- 600 a year, for a mower whose cutting deck is raised by two linear actuators.
- This part anchors the rear end of one actuator to the chassis.
- Below it: a flat steel flange 40 mm wide and 3 mm thick, running fore and aft. The actuator's centre line is 24 mm in from the flange's outer edge.
- The actuator's tail is a 30 mm square tube. It turns on a 12 mm sleeve, 32.8 mm long, with an 8.2 mm bore for an M8 bolt. This pin lies across the machine, 33 mm above the flange.
- The tail reaches 14 mm behind the pin and swings 2°.
- Free length on the flange: 85 mm behind the pin, 55 mm ahead of it.
- Force: up to 1,000 N along the actuator, either way.
- Open to rain.

The pin needs support on both sides of the tail, so the bracket is a U with its base on the flange. It is 3 mm S235, laser-cut and folded, then welded down. At 39 mm wide, it overhangs the flange's inner edge by 3.5 mm.

The cheeks stand 33 mm apart inside. That is 0.2 mm more than the sleeve, so the M8 bolt pulls them onto it and clamps it, while the 30 mm tail still turns freely.

At the foot, 1,000 N x 33 mm works on two cheeks 54 mm long: 33,000 / (2 x 3 x 54² / 6) = 11 MPa. Strength therefore doesn't set the length; it gives a long weld and room for a spare 8.4 mm hole 25 mm behind the first. The cheeks are 50 mm high, which leaves 12.8 mm of metal above each hole, and their top corners are rounded to 8 mm. The tail's lower edge passes 15 mm above the base, ample for 2° of swing.

CAD program (build123d, mm):

```python
"""Actuator bracket: X forward, Z up from the flange's top. The origin is the middle of the base, 8 behind the pin; TOP_Z, ACTUATOR_Z, TAIL_X and BRACKET_X are places in the whole mower."""

from build123d import *

PLATE = 3
TOP_Z = 368
ACTUATOR_Z = 401
TAIL_X, BRACKET_X, BRACKET_L, SPARE_HOLE = 110, 102, 54, 25
BRACKET_H, BRACKET_W = 50, 39


def folded(plane, points, t, radius=None):
    """The section of folded sheet along its middle line; the inner radius is one thickness."""
    with BuildSketch(plane) as section:
        with BuildLine():
            FilletPolyline(*points, radius=(radius or t) + t / 2)
        trace(line_width=t)
    return section.sketch


half = (BRACKET_W - PLATE) / 2
with BuildPart() as bracket:
    extrude(folded(Plane.YZ, [(-half, BRACKET_H), (-half, PLATE / 2), (half, PLATE / 2), (half, BRACKET_H)], PLATE), BRACKET_L / 2, both=True)
    fillet(bracket.edges().filter_by(Axis.Y).group_by(Axis.Z)[-1], 8)
    with BuildSketch(Plane.XZ):
        with Locations(*[(TAIL_X - BRACKET_X - back, ACTUATOR_Z - TOP_Z) for back in (0, SPARE_HOLE)]):
            Circle(4.2)
    extrude(amount=BRACKET_W, both=True, mode=Mode.SUBTRACT)

result = bracket.part
```
